Each pole of a 125 A switch breaks its current in two planes, 7.5 mm either side of the pole's centre. An insulating rotor turns the moving contacts of both planes by 90°. Distances in mm, from the pole's centre along the axis.
- Each plane has a pack of two copper knives, 41 long, 10 wide and 7 thick over both. The packs stand at right angles. Each knife has a notch 3 × 1.1 in the middle of one edge.
- A U spring, 8 wide, clasps each pack from the other edge and reaches 8 from the axis.
- Housing walls at 14 to 16 have bores of 22.4.
- Fixed posts with 45° flanks, their noses 13.2 from the axis, end each throw. They start 1.2 either side of the centre; between them the housing has a round recess 43.6 across.
- Couplings enter both ends: dogs 10.4 wide within a 22 circle, and crosswise teeth 8.6 wide, 16.6 over both. They pass up to 9.1 Nm.
- The arcs of the two planes must be kept apart.
- 10,000 operations; 120,000 a year.

The knives must float a little to find their fixed contacts, yet be driven without slack building up from pole to pole. Each end of the rotor is therefore a fork, moulded in one piece with the rest in PA6-GF30 V0. Its slot is 10.5 mm wide at the mouth for the 10 mm knives, and a 2.7 mm rib in their notch keeps them central. A cross slot, 8.7 mm wide, takes both the spring and the coupling's teeth.

Between the forks stands a disc 42.6 mm across and 1.6 mm thick, which parts the arcs. The mould also parts there, so each fork draws its own way.

Arms 16 mm wide and 19 mm in radius land flat on the posts, so the knives never act as stops.

The journals are 22 mm, and a 25 mm shoulder leaves 0.2 mm of end play at each wall.

The blow at the end of a throw is estimated at 110 to 135 MPa at the forks' roots. That is near or above what the moist material stands, and has to be tested.

The part in CadQuery (millimetres):

```python
"""Rotor. Two forks at right angles, each for a pack of knives on a stop arm, with a barrier between them."""

import cadquery as cq

PITCH = 35
GAP = 3
WALL = 2
DRAFT = 0.6
FACE = (PITCH - GAP) / 2
BAR = 3
STATION = 7.5
CLOSED = 45
KNIFE_W = 10
KNIFE_T = 2
BOW_T, BOW_W = 0.6, 8  # contact spring
JOURNAL = 22
SLOT = 10.4
BARRIER_R = 21.3
ARM_R = 19
ARM_W = 16
CROSS_W, CROSS_L = BOW_W + 0.6, 16.6  # across and over the teeth of a coupling


def at_x(x):
    """Workplane across the axis, turned to the open position (OFF), 90 degrees from closed."""
    return cq.Workplane("YZ", origin=(x, 0, 0)).transformed(rotate=(0, 0, 90 - CLOSED))


pack = BAR / 2 + KNIFE_T
barrier = cq.Workplane("YZ").circle(BARRIER_R).extrude(0.8, both=True)

arm_h = STATION - pack - 0.35
arm = (
    at_x(0)
    .circle(ARM_R)
    .extrude(arm_h, taper=DRAFT)
    .intersect(at_x(0).rect(2 * BARRIER_R, ARM_W).extrude(arm_h, taper=DRAFT))
)
slot = at_x(FACE).rect(JOURNAL + 6, SLOT + 0.1).extrude(STATION - pack - 0.15 - FACE, taper=DRAFT)
# cross slot for the contact spring and the coupling's teeth
cross = at_x(FACE).rect(CROSS_W + 0.1, CROSS_L + 0.2).extrude(WALL - FACE, taper=DRAFT)
# cores the fork's floor
core = at_x(FACE).rect(JOURNAL - 2, SLOT + 0.1).extrude(WALL - FACE, taper=DRAFT)
# rib for the knives' notch
rib = (
    at_x(WALL)
    .moveTo(0, (KNIFE_W + CROSS_L) / 4)
    .rect(2 * 1.35, (CROSS_L - KNIFE_W) / 2 + 2)
    .extrude(STATION + pack + BOW_T - WALL, taper=DRAFT)
)

fork = (
    arm
    .union(at_x(0).circle((JOURNAL + 3) / 2).extrude(FACE - WALL - 0.2, taper=DRAFT))
    .union(at_x(FACE - 3).circle(JOURNAL / 2).extrude(3, taper=DRAFT))
    .cut(slot)
    .cut(cross)
    .cut(core)
    .union(rib)
)

result = barrier.union(fork).union(fork.mirror("YZ").rotate((0, 0, 0), (1, 0, 0), 2 * CLOSED))
```
